A robot's suction gripper must come off quickly, so one piece stays on the arm and receives it. Datum: the arm's tool face, z outward.

- Tool face: 58 mm across, with a 25 H7 recess 2 mm deep and six M4 threads on a 49 mm circle, the first at 15°. A 4 mm pin hole lies on the same circle at 45°.
- The gripper ends in a cup of 37.97 mm outside diameter and 3 mm wall. Its end face must rest at z 1.2 mm.
- The cup has coned seats, 4 mm across at the mouth, at z 4.0 mm and at 100°, 220° and 345°.
- The gripper's lid begins at z 7.3 mm.
- Loads: 4.3 N m of bending from gripper and pack held level; up to 20 N m of twist if the tool jams.
- The gripper must be released from the side.
- 1,500 a year, indoors.

Everything has to fit in the 7.3 mm between tool face and lid, so this is a flat ring, 58 mm across and 7 mm thick. It is turned from 6061 bar, so that the spigot and the 38 mm socket for the cup can be cut true to each other. The spigot is 24.97 mm across and 1.8 mm long, so it can't bottom in its recess.

Six M4 heads sink into 4.2 mm counterbores with 2.8 mm of metal below them. A pressed 4 mm pin sets the angle.

Three radial M4 threads take cone-point screws. They lie at z 3.8 mm, 0.2 mm nearer the arm than the cup's seats, so tightening draws the cup down on its floor. That floor is only 1.2 mm thick, but the tool face backs it. The ring between socket and rim is threaded over 10 mm, of which each screw uses about 8 mm. At 20 N m each cone carries 20 / 3 / 0.019 = 350 N.

The part in FreeCAD (millimetres):

```python
"""Adapter."""

import math
import FreeCAD as App
import Part
from FreeCAD import Vector


def polar(r, angle, z=0):
    return Vector(r * math.cos(math.radians(angle)), r * math.sin(math.radians(angle)), z)


GRIPPER_TURN = 30
PILOT_PLAY = 0.03
LEAD_IN = 0.3
CLEAR = {2: 2.4, 2.5: 2.9, 3: 3.4, 4: 4.5, 5: 5.5, 6: 6.6}
PIN_D = 4
TOOL_PCD, TOOL_CLOCK = 49, 45
TOOL_PILOT, TOOL_PILOT_L, TOOL_PIN_AT = 25, 2, TOOL_CLOCK + 30  # an H7 recess and a dowel, after ISO 9409-1
ADAPTER_D = 58
ADAPTER_T = 7
ADAPTER_BORE = 20
COUPLING_D = 38
COUPLING_Z = 1.2
LOCK_SCREW = (4, 10)
LOCK_AT = (100, 220, 345)
LOCK_Z = 3.8
DOWN = Vector(0, 0, -1)


def angles(count, start=0.0):
    return [start + 360 * k / count for k in range(count)]


def drilled(at, along, d, depth, head=()):
    """The room that a through hole takes. head: counterbore (diameter, depth)."""
    start = at - along * 0.3
    room = Part.makeCylinder(d / 2, depth + 0.6, start, along)
    if head:
        room = room.fuse(Part.makeCylinder(head[0] / 2, head[1] + 0.3, start, along)).removeSplitter()
    return room


def bevelled(points):
    """An outline in which a corner with a third number is chamfered by that much."""
    out = []
    for before, p, after in zip(points[-1:] + points, points, points[1:] + points[:1]):
        for q in (before, after) if len(p) > 2 else ():
            share = p[2] / math.dist(p[:2], q[:2])
            out.append((p[0] + (q[0] - p[0]) * share, p[1] + (q[1] - p[1]) * share))
        out += [p] if len(p) == 2 else []
    return out


def half_section(points):
    """The face of a turned piece beside its axis, from (radius, z)."""
    outline = [Vector(r, 0, z) for r, z in bevelled(points)]
    return Part.Face(Part.makePolygon(outline + outline[:1]))


def turned(profile, holes):
    """A piece that is one revolve and its holes."""
    piece = half_section(profile).revolve(Vector(0, 0, 0), Vector(0, 0, 1), 360)
    return piece.cut(holes).removeSplitter()


def adapter_profile():
    bore, spigot, end = ADAPTER_BORE / 2, (TOOL_PILOT - PILOT_PLAY) / 2, 0.2 - TOOL_PILOT_L
    return [(bore, COUPLING_Z), (COUPLING_D / 2, COUPLING_Z), (COUPLING_D / 2, ADAPTER_T, 0.5), (ADAPTER_D / 2, ADAPTER_T, LEAD_IN),
            (ADAPTER_D / 2, 0, 0.5), (spigot, 0), (spigot, end, LEAD_IN), (bore, end)]


def adapter_holes():
    flange = [drilled(polar(TOOL_PCD / 2, a, ADAPTER_T), DOWN, CLEAR[4], ADAPTER_T, head=(7.5, 4.2))
              for a in angles(6, TOOL_CLOCK - GRIPPER_TURN)]
    pin = [drilled(polar(TOOL_PCD / 2, TOOL_PIN_AT - GRIPPER_TURN, ADAPTER_T), DOWN, PIN_D, ADAPTER_T)]
    lock = [drilled(polar(ADAPTER_D / 2, a, LOCK_Z), polar(-1, a), LOCK_SCREW[0], (ADAPTER_D - COUPLING_D) / 2)
            for a in LOCK_AT]
    return flange + pin + lock


def make_adapter():
    """Stays on the arm at a tool change."""
    return turned(adapter_profile(), adapter_holes())


result = make_adapter()
Part.show(result)
```
